A drone's carbon propeller is clamped to its motor by four small screws. This part goes between the screw heads and the hub, so that the heads don't dig into the laminate.

- Hub: flat, 8 mm thick and 38 mm wide, with a 10 mm centre hole.
- Screws: M3 × 16 with 5.5 mm heads, on a 23 mm circle. The motor's threads are 8 mm deep.
- The motor's centring spigot ends 3 mm below the hub's top.
- Torque of up to 2.8 N·m passes from motor to hub by friction, and up to 75 N of thrust may pull the hub against this part.
- It spins at up to 3,300 rpm, so it must be balanced.
- Salt spray. 320 a year.

On the 11.5 mm screw radius, 2.8 N·m is 243 N. At a friction coefficient of 0.2 that takes 1,217 N between hub and motor, and thrust may take off 75 N, so the screws must clamp with about 1,300 N. Under four bare heads that would press on the carbon with some 21 MPa. Through 2.5 mm of disc each head's load spreads to a circle of about 8.5 mm, which leaves some 7 MPa round the screws. The mean over the whole disc is about 1.6 MPa.

The disc is 34 mm across, which keeps it inside the hub's 38 mm. It is laser-cut from 2.5 mm 6061 sheet, tumbled and anodised. At that thickness the screws reach 16 − 8 − 2.5 = 5.5 mm into the motor, nearly two diameters, and don't bottom.

Four 3.4 mm holes and a 6 mm centre hole are cut with the outline in one pass. Everything is symmetrical about the axis, so the disc adds no imbalance of its own.

CAD program (CadQuery, mm):

```python
"""Propeller cap."""

import cadquery as cq

CLEARANCE = {3: 3.4, 4: 4.5, 5: 5.5}
PROP_PCD = 23
PROP_CAP_D = 34
PROP_CAP_T = 2.5


def make_propeller_cap():
    return (
        cq.Workplane("XY")
        .circle(PROP_CAP_D / 2)
        .circle(3)
        .polarArray(PROP_PCD / 2, 45, 360, 4)
        .circle(CLEARANCE[3] / 2)
        .extrude(PROP_CAP_T)
    )


result = make_propeller_cap()
```
